- A mower blade has to swing freely on this screw, under a spinning plastic disc.
- Datum: the disc's underside, z = 0, down positive.
- Above it: a brass M4 insert, 6 mm long, flush with the underside.
- The blade: 0.6 mm thick, with a 5.6 mm hole.
- Below: a plate whose top is at z 7.5. The screw is changed through an 11 mm hole in that plate, with a hand key.
- The disc turns at 2,475 rpm, both ways. Each blade pulls sideways with about 16 N, and hits stones.
- Wet grass and sap; the screw must not work loose.
- 36,000 a year.

A plain screw would clamp the blade, so this one has a shoulder: 5.2 mm across in a 5.6 mm hole, and 1.6 mm long for a 0.6 mm blade. The 1 mm left over keeps the blade swinging when sap dries on it.

The shoulder seats against the insert, so the screw can be tightened hard without touching the blade. The head is 9 mm wide. It holds the blade and still passes the 11 mm hole. It ends 4 mm below the disc, 3.5 mm clear of the plate, and has a 3 mm hexagon socket.

The steady 16 N is small; stones and wear decide the material. Boron bolt steel is headed cold, hardened to 35 HRC and zinc plated. A 3.1 mm neck lets the thread run out before the shoulder. Because the disc turns both ways, neither hand of thread tightens itself, so the thread gets a locking patch.

The part in OpenSCAD (millimetres):

```openscad
// Blade screw. A shoulder screw M4; z = 0 is the shoulder's face, and the thread points up.
// Here z is positive upward, the reverse of the brief's.

$fn = 96;
eps = 0.01;

head = 9;
head_height = 2.4;
shoulder = 5.2;
play = 1.6;
length = 6;
socket = 3;
socket_depth = 2;
neck = 3.1;
relief = 1;
thread = 4;
chamfer = 0.6;

under = -play - head_height;

module socket_hex() {
    circle(r = socket / 2 / cos(30), $fn = 6);
}

// its thread gets a locking patch after plating
difference() {
    rotate_extrude()
        polygon([
            [0, length],
            [thread / 2, length],
            [thread / 2, relief],
            [neck / 2, relief],
            [neck / 2, 0],
            [shoulder / 2, 0],
            [shoulder / 2, -play],
            [head / 2, -play],
            [head / 2, under + chamfer],
            [head / 2 - chamfer, under],
            [0, under]
        ]);
    translate([0, 0, under - eps])
        linear_extrude(socket_depth + eps)
            socket_hex();
}
```
